This housing holds the pinion and both blade slides of a bench wire cutter, on an upright plate whose face is 30 mm behind the wire. Measured from the point where the blades meet on the wire, the pinion's axis runs parallel to the wire 68 mm above it, in a flanged F6901 bearing (24 mm outside, flange 26.5 × 1.5 mm) from 14 to 20 mm upstream and a 6301 (37 × 12 mm) that should sit close to a gear wheel starting 57 mm upstream; the slides need a way 34 mm wide, from 13.5 mm upstream to a cover plate 8 mm downstream, and rise to 90.5 mm. At a stall the wheel loads the shaft with 2.6 kN at 66 mm upstream and each rack pushes a side of the way with 1.5 kN; a 2 mm plastic cover, held by two M4 screws in the block's front, encloses its front and top and comes off when the way is oiled from above each shift, a guard stands 34 mm in front of the wire, and 400 are built a year.

Bearings and way must stay true to each other, so one block of C45 holds them all. It is milled from square bar, which suits 400 a year, and the steel way carries the slides' side thrust on an oil film.

The wheel overhangs its bearing. A 47 mm boss brings the 6301 right up to it, so the lever is 15 mm and the bearing carries 2.6 × 49 / 34 = 3.7 kN. Without the 10 mm boss it would carry 2.6 × 49 / 24 = 5.3 kN.

The way is open below and downstream, so the slides go in from the side. Its top is closed at 91.5 mm, 1 mm above their highest point. That 4.5 mm roof holds a felt over a 3 mm oil hole.

Four M5 screws pass from front to back, and two dowels set the block on the plate. The plastic cover's M4 holes end 1.7 mm short of the way.

The model, in CadQuery:

```python
"""Cutter block. Bearings for the pinion, and the way for both slides. A felt in its closed top feeds them oil."""

import cadquery as cq

SIDES = (-1, 1)  # front, back
PRESS, BEARING_FIT = 0.02, 0.01  # off the seat of a bush or dowel, and of a ball bearing (M7)
EDGE = 0.5  # chamfer on turned edges and at the mouth of a seat
POINT = 0.3  # of a drill, in diameters
PITCH = {3: 0.5, 4: 0.7, 5: 0.8, 6: 1, 8: 1.25}  # ISO 261 coarse
CLEAR = {3: 3.4, 4: 4.5, 5: 5.5, 6: 6.6}  # ISO 273
COUNTERBORE = {3: (6, 3.5), 4: (8, 4.5), 5: (10, 5)}  # diameter, depth
BEARING = {608: (8, 22, 7, 12.5), 624: (4, 13, 5, 6.9), 6001: (12, 28, 8, 17.1), 6002: (15, 32, 9, 20.4),  # ISO 15: bore, outside, width, inner ring
           6301: (12, 37, 12, 20), 6900: (10, 22, 6, 13.8), 6901: (12, 24, 6, 15.8)}
BEARING |= {f"F{number}": BEARING[number] for number in (6001, 6900, 6901)}
BEARING_FLANGE_T = 1.5
WIRE_Y = -30
PINION_Z = 68
PINION_X = (-14, 4.5)
BLOCK_X, BLOCK_Y, BLOCK_Z = (-47, 8), (-28, -WIRE_Y), (36, 96)
BOSS_D, BOSS_X = 47, -57  # it brings a bearing up to the wheel
WAY_X = -13.5
WAY_W = 34
WAY_TOP = 91.5
WAY_R = 3.5
KEEPER_THREAD = (3, 6)
KEEPER_SCREW_AT = [(side * 22, z) for side in SIDES for z in (42, 62, 90)]
BLOCK_SCREW_AT, BLOCK_PIN_AT = [(x, z) for x in (-40, -19.5) for z in (43, 90)], [(-40, PINION_Z), (-12, PINION_Z)]
BLOCK_SCREW_DEEP = 6.5
BLOCK_RECESS = 27
COVER_THREAD = (4, 7.2)
OIL_HOLE = 3
OIL_WELL = (5.8, 3)
DOWEL_D = 5
DOWEL_SEAT = 9
COVER_SCREW_AT = [(-12, 51), (-12, 83)]


def mid(ends):
    return (ends[0] + ends[1]) / 2


def size(ends):
    return abs(ends[1] - ends[0])


def tap(body, face, places, thread, depth):
    """Blind threads, the core hole three pitches deeper."""
    return (
        body.copyWorkplane(face)
        .pushPoints(places).hole(thread, depth)
        .pushPoints(places).hole(thread - PITCH[thread], depth + 3 * PITCH[thread])
    )


def bearing_bore(body, face, number, depth=None, play=-BEARING_FIT):
    """For an outer ring, with a lead-in."""
    bore = BEARING[number][1] + play
    return body.copyWorkplane(face).pushPoints([(0, 0)]).cskHole(bore, bore + 2 * EDGE, 90, depth)


flange = PINION_X[0] - BEARING_FLANGE_T
front = cq.Workplane("XZ", origin=(0, BLOCK_Y[0], 0))
right = cq.Workplane("YZ", origin=(BLOCK_X[1], 0, 0))

body = (
    cq.Workplane("XY")
    .box(size(BLOCK_X), size(BLOCK_Y), size(BLOCK_Z))
    .translate((mid(BLOCK_X), mid(BLOCK_Y), mid(BLOCK_Z)))
)
boss = (
    cq.Workplane("YZ", origin=(BOSS_X, 0, PINION_Z))
    .circle(BOSS_D / 2)
    .extrude(BLOCK_X[0] - BOSS_X)
)
way = (
    cq.Workplane("YZ", origin=(WAY_X, 0, 0))
    .rect(WAY_W, 2 * WAY_TOP)
    .extrude(BLOCK_X[1] - WAY_X)
    .edges("|X").fillet(WAY_R)
)
body = body.union(boss).cut(way)

body = (
    body.copyWorkplane(cq.Workplane("YZ", origin=(WAY_X, 0, PINION_Z)))
    .pushPoints([(0, 0)])
    .hole(BLOCK_RECESS, WAY_X - flange)
)
body = bearing_bore(body, cq.Workplane("YZ", origin=(flange, 0, PINION_Z)), "F6901")
body = bearing_bore(body, cq.Workplane("ZY", origin=(BOSS_X, 0, PINION_Z)), 6301, BEARING[6301][2])

body = (
    body.copyWorkplane(front)
    .pushPoints(BLOCK_SCREW_AT)
    .cboreHole(CLEAR[5], COUNTERBORE[5][0], BLOCK_SCREW_DEEP)
)
pins = (
    cq.Workplane("XZ", origin=(0, BLOCK_Y[1], 0))
    .pushPoints(BLOCK_PIN_AT)
    .circle((DOWEL_D - PRESS) / 2)
    .extrude(DOWEL_SEAT)
)
body = body.cut(pins)
body = tap(body, front, COVER_SCREW_AT, *COVER_THREAD)
body = tap(body, right, KEEPER_SCREW_AT, *KEEPER_THREAD)

# The wide part of the oil hole, down to the drill's point
well_d, well_deep = OIL_WELL
well = (
    cq.Workplane("XZ", origin=(0, 0, BLOCK_Z[1]))
    .polyline([(0, 0), (well_d / 2, 0), (well_d / 2, -well_deep), (0, -well_deep - POINT * well_d)])
    .close()
    .revolve(360, (0, 0, 0), (0, 1, 0))
)
oil_hole = (
    cq.Workplane("XY", origin=(0, 0, WAY_TOP))
    .circle(OIL_HOLE / 2)
    .extrude(BLOCK_Z[1] - WAY_TOP)
)
result = body.cut(well).cut(oil_hole)
```
